The front of a lift unit has to be held down to the host's floor. This part joins the two. Take x from the frame's left face and y forward from its front face.

- The frame offers three M8 threads in its front face, 20 mm above the floor, at x = 20, 250 and 290 mm.
- The floor has M10 holes at x = 87 and 251 mm, y = 46 mm. Expect a few millimetres of error front to back.
- Three triangular steel gussets, 3 mm thick, 36 mm along the floor and 40 mm high, will be welded in at x = 54, 162 and 270 mm.
- If the lift jams, the frame pulls up with 1.6 kN, mostly at its left thread.
- The frame is 310 mm wide. The part may reach 100 mm in front of it.
- Feet and trolleys will knock against it. 300 a year.

An angle does the job: one leg up the frame, one along the floor. It is laser-cut from 3 mm S235, which welds well to the gussets, then bent once and powder coated after welding.

The pull acts 43 mm from the upright leg's front face: 1.6 kN × 43 mm = 69 N m. The bend alone would have to spread that over half its length, where 155 × 3² / 6 = 233 mm³ gives about 300 MPa, too much for this steel. The gussets carry it across the corner, so the sheet can stay at 3 mm.

The floor leg is 70 mm long, which leaves metal in front of the anchors. The upright is 56 mm high and takes the 40 mm gussets. The anchor holes are slots, 11 × 16 mm, long from front to back, to take up the floor's error. The frame holes are 9 mm. The free corners are cut off by 8 mm so that they don't catch shoes.

The model, in build123d:

```python
"""Foot. Forward is -y here: the frame's front face is y = 0, its left face x = 0 and the floor z = 0."""

from build123d import *

X, Y, Z = Vector(1, 0, 0), Vector(0, 1, 0), Vector(0, 0, 1)
CLEAR = {3: 3.4, 4: 4.5, 5: 5.5, 6: 6.6, 8: 9, 10: 11}  # ISO 273 medium
P = 40
H = P / 2
WIDTH = 270
LEFT, RIGHT, OUTER = H, WIDTH - H, WIDTH + H  # the frame's M8 threads
FOOT, FOOT_L, FOOT_T, FOOT_CORNER = (70, 56), WIDTH + P, 3, 8
FOOT_SLOTS = (87, 251)
FOOT_SLOT_Y = 46
FOOT_SLOT_L = 16


def seat(at, axis=Z, across=None):
    """A place whose z points along axis and whose x points along across."""
    return Location(Plane(Vector(at), x_dir=across or (Y if abs(axis.X) > 0.5 else X), z_dir=axis))


def angle(legs, t, width):
    """Sheet bent at an inner radius of t: legs along x and y from the outer corner, centred on z."""
    with BuildPart(mode=Mode.PRIVATE) as sheet:
        with BuildSketch() as section:
            Polygon((0, 0), (legs[0], 0), (legs[0], t), (t, t), (t, legs[1]), (0, legs[1]), align=None)
            fillet(section.vertices().sort_by_distance((t, t, 0))[0], t)
            fillet(section.vertices().sort_by_distance((0, 0, 0))[0], 2 * t)
        extrude(amount=width / 2, both=True)
    return sheet.part


with BuildPart() as foot:
    add(seat(X * FOOT_L / 2, -X, -Y) * angle(FOOT, FOOT_T, FOOT_L))
    chamfer(foot.edges().filter_by(Axis.Z).group_by(Axis.Y)[0] + foot.edges().filter_by(Axis.Y).group_by(Axis.Z)[-1], FOOT_CORNER)
    with BuildSketch():
        with Locations(*[(x, -FOOT_SLOT_Y) for x in FOOT_SLOTS]):
            SlotOverall(FOOT_SLOT_L, CLEAR[10], rotation=90)  # M10 floor anchors
    extrude(amount=FOOT_T, mode=Mode.SUBTRACT)
    with BuildSketch(Plane.XZ):
        with Locations(*[(x, H) for x in (LEFT, RIGHT, OUTER)]):
            Circle(CLEAR[8] / 2)
    extrude(amount=FOOT_T, mode=Mode.SUBTRACT)

result = foot.part
```
